On the robot's lid stands a pedestal with a swinging hose pole, which users take off by hand. It rests on two of these, one each side at 54 from the pole's axis; that makes 600 a year.

From below, two M5 x 16 screws, 60 apart fore and aft, come up through the lid and reach 8 above the surface you stand on. From above, one M6 thumb screw midway between them comes through the pedestal's 4 mm foot and reaches 10 below it. The pedestal is 98 long. A water elbow hangs 5 below its underside and must stay clear of the lid. The hose pulls down with 20 N at the pole's tip, 687 from the axis, in any direction. Rain and spray.

What the pedestal needs is height and thread, and a piece of flat bar has both. I saw 20 x 14 bar of 6061 to 98, the pedestal's own length, and drill and tap three holes.

The 14 height lifts the pedestal so that the elbow keeps 9 mm over the surface below. It also leaves 4 mm under the thumb screw's tip, so the screw clamps before it can touch anything.

Length matters when the pole points astern. The hose then tips the pedestal about the rail's end, 49 from the middle: 20 × 638 / 49 = 260 N, or 130 N on each thumb screw. Its 10 mm of M6 thread in 6061 takes that easily and survives being undone often. The M5 threads stand at ±30, tapped right through like the M6, which spares blind tapping. They don't drain: the screws plug the M5 holes from below and the surface under the rail closes the M6, so a little water stands in them. Grease the thumb screws, so that they don't seize. Powder coated, with threads masked.

CAD program (CadQuery, mm):

```python
"""Pedestal rail."""

import cadquery as cq

SIDES = (-1, 1)  # aft, fore
FRAME_L = 98
SKID_W = 20
SKID_H = 14
SKID_SCREW_Y = 30


rail = (
    cq.Workplane("XY")
    .rect(SKID_W, FRAME_L)
    .extrude(SKID_H)
    .faces(">Z")
    .workplane(origin=(0, 0, SKID_H))
    .pushPoints([(0, e * SKID_SCREW_Y) for e in SIDES])
    .hole(5)
    .faces(">Z")
    .workplane(origin=(0, 0, SKID_H))
    .hole(6)
)

result = rail
```
